An ice drill on a lunar craft strikes its auger with a sprung hammer. This part lifts the hammer and lets it fall once a turn.

From the motor's axis:
- The hammer's tappet has a square nose, 5 x 5 mm, that moves straight toward the axis and away. With the hammer resting on its anvil, the nose's underside is 8 mm from the axis.
- Lift: 7 mm against a spring that rises from 58 to 140 N.
- The anvil must take the whole blow, never this part.
- Motor: 300 rpm, clockwise as seen from the motor, 0.5 N m rated, 0.9 peak, with a 6 mm shaft that has a 0.5 mm flat.
- The pocket round it has a 15.5 mm radius and is 17 mm long.
- It runs dry, in vacuum, at five blows a second.
- Two a year.

Steady lift and a sudden drop call for a snail. I draw it from two half circles, so the radius grows from 7 through 11 to 15 mm. Their centres lie only 2 mm off the axis. While lifting, the contact therefore stays within 2 mm of the nose's middle, inside its 5 mm width, and the torque is at most 140 N x 2 mm = 0.28 N m before friction.

The low radius is 7 mm where the nose rests at 8. That 1 mm gap leaves the blow to the anvil. The nose also mustn't scrape down the step as it falls, so the step is undercut by 25 degrees. Its root has a 2.1 mm radius against cracking, and the tip 0.5 mm.

Dry sliding under 140 N needs a hard surface, so it is 42CrMo4, milled, then hardened. Hardness alone isn't enough: with bare steel, the cam could stall the motor. At a friction coefficient of 0.4, and vacuum can raise it, the torque near the top would be 133 N x (1.4 + 0.4 x 14.4) mm = 0.95 N m, over the 0.9 peak. So after hardening, the cam's edge gets a bonded molybdenum disulphide film, about 0.01 mm thick, with the bore and the thread masked. I ask the tappet's designer for the same film on the nose. At a coefficient of 0.1 the torque is then at most 0.28 N m + 0.1 x 140 N x 15 mm = 0.49 N m, just within the rated 0.5. The film wears, and once it is through, the cam can stall the motor again, so its life must be tried in vacuum before flight. The cam is 5 mm wide. Its 13 mm hub makes it 12 mm long and holds an M3 set screw for the shaft's flat.

The model, in OpenSCAD:

```openscad
// Hammer cam. A snail of two half circles: one turn lifts the tappet, which then drops off its hooked tip. z runs along the shaft, toward the motor.

$fn = 180;

CAM_W = 5;
CAM_LOW = 7;
CAM_TOP = 15;
CAM_DROP = 235;
CAM_UNDERCUT = 25;
HAMMER_MOTOR = [28, 62, 22, 3, 6, 19];
eps = 0.01;

function polar(r, angle) = [r * cos(angle), r * sin(angle)];

middle = (CAM_LOW + CAM_TOP) / 2;
hook = [CAM_TOP, 0] - polar(CAM_TOP - CAM_LOW + 4, CAM_UNDERCUT);

module snail_outline() {
    polygon(concat(
        [for (i = [0 : $fn / 2])
            [(CAM_TOP - middle) / 2, 0] + polar((CAM_TOP + middle) / 2, 180 + i * 360 / $fn)],
        [hook]
    ));
    translate([(CAM_LOW - middle) / 2, 0])
        circle((CAM_LOW + middle) / 2);
}

// The hook's root is rounded to 2.1, its tip to 0.5.
module snail() {
    offset(r = 0.5) offset(delta = -0.5)
        offset(r = -2.1) offset(delta = 2.1)
            snail_outline();
}

module cam() {
    difference() {
        union() {
            // after hardening, its edge gets a bonded MoS2 film, which is not drawn
            linear_extrude(CAM_W)
                rotate(CAM_DROP)
                    snail();
            cylinder(r = CAM_LOW - 0.5, h = CAM_W + 7);
        }
        translate([0, 0, -eps])
            cylinder(r = HAMMER_MOTOR[4] / 2 + 0.01, h = CAM_W + 7 + 2 * eps);
        translate([0, -CAM_LOW, CAM_W + 3.5])
            rotate([-90, 0, 0])
                cylinder(d = 3, h = CAM_LOW);
    }
}

cam();
```
